- Main landing leg of a 34.4 kg aircraft that lands vertically: two feet, one to each side, with some spring.
- Datum: the middle of its flat seat under the body. Two tapped M6 holes lie 22 mm to the left and right. The web behind them is 9 mm thick.
- The body's skin is open for 46 mm fore and aft.
- The nose leg's feet stand 982 mm ahead and 169 mm below the seat's level.
- A propeller 269 mm behind reaches 228 mm below the seat. It must clear level ground when parked.
- Touchdown at 1 m/s: 750 N up at each foot together, or 900 N at one.
- Grass, grit and rain. 60 a year.

The feet must reach lower than the propeller and still give on landing, so one bar forms both seat and springs. It is 7075-T6 flat bar, 30 × 10 mm, rolled into a bow. At a 210 mm radius the outer fibres stretch by only 10 / 420 = 2.4%, so it bends in its hard state.

The bar ends 242 mm below the seat, and the soles of its shoes lie 10 mm lower. The ground line drops another 23 mm by the propeller, which leaves 252 + 23 − 228 = 47 mm before the leg sags.

Each foot sits 213 mm out from the end of the 90 mm flat. Two-footed on level ground, the stress across a 6.6 mm screw hole is at most 750 × 213 / 390 = 410 MPa. On one foot it is 900 × 213 / 500 = 383 MPa at the flat's end. Yield is about 500 MPa, so the margin at the hole is modest and needs a drop test. In the bends there is none at first: landing opens the bow against the way it was rolled, and rolling leaves about 230 MPa of tension in the inner face, so yield starts there at 500 − 230 = 270 MPa. The first hard landing would leave the feet a little higher. So roll the bow slightly tight, then press each foot up once with 900 N, one at a time on a seat like the body's, before the 242 mm is measured.

Each foot wears a shoe of hard polyurethane, a separate cast piece of about 60 g; the program draws the bar alone. The bar's bare end, 30 × 10 mm, would put 750 / 300 = 2.5 MPa on the grass at touchdown. Soft turf gives way well below that, so bare feet would sink and use up the 242 + 20 − 228 = 34 mm that they leave the propeller. The shoe's sole is 10 mm thick, 90 mm long fore and aft and 40 mm across, which brings this down to 750 / 3600 = 0.2 MPa. It is canted 5° to the bar, so that it lies level.

The sole reaches inward, and only 10 mm out from the middle of the bar. A stone under its outer edge then puts 750 × 223 / 390 = 429 MPa on the screw hole; under a 60 × 60 mm sole set centrally it would be 750 × 243 / 390 = 467 MPa.

The shoe is glued on last, over the bar's lowest 25 mm, which stay unpainted for the glue. Paint protects the rest of the bar; at bare ends grit would wear it off.

The part in build123d (millimetres):

```python
"""Main leg."""

import math
from build123d import *

CLEARANCE = {3: 3.4, 4: 4.5, 5: 5.5, 6: 6.6}
LEG_W = 30
LEG_FLAT = 45
LEG_ARC = 85
LEG_BOLT_Y = 22
MAIN_LEG = (-237, 10, 210, 45)  # station in the aircraft (not used here), thickness, radius, straight foot, whose end goes into a glued shoe; the propeller behind clears level ground
FORE = (1, 0, 0)


def leg(thickness, radius, foot):
    with BuildPart() as bow:
        with BuildLine(Plane.YZ) as path:
            Line((-LEG_FLAT, -thickness / 2), (LEG_FLAT, -thickness / 2))
            for side in (1, -1):
                turn = math.radians(LEG_ARC)
                knee = Vector(side * (LEG_FLAT + radius * math.sin(turn)), -thickness / 2 - radius * (1 - math.cos(turn)))
                RadiusArc((side * LEG_FLAT, -thickness / 2), (knee.X, knee.Y), side * radius)
                Line((knee.X, knee.Y), (knee.X + side * foot * math.cos(turn), knee.Y - foot * math.sin(turn)))
        spine = path.wire()
        with BuildSketch(Plane(spine @ 0, FORE, spine % 0)):
            Rectangle(LEG_W, thickness)
        sweep(path=spine)
        with Locations((0, LEG_BOLT_Y, 0), (0, -LEG_BOLT_Y, 0)):
            Hole(CLEARANCE[6] / 2, 10)
    return bow.part


result = leg(*MAIN_LEG[1:])
```
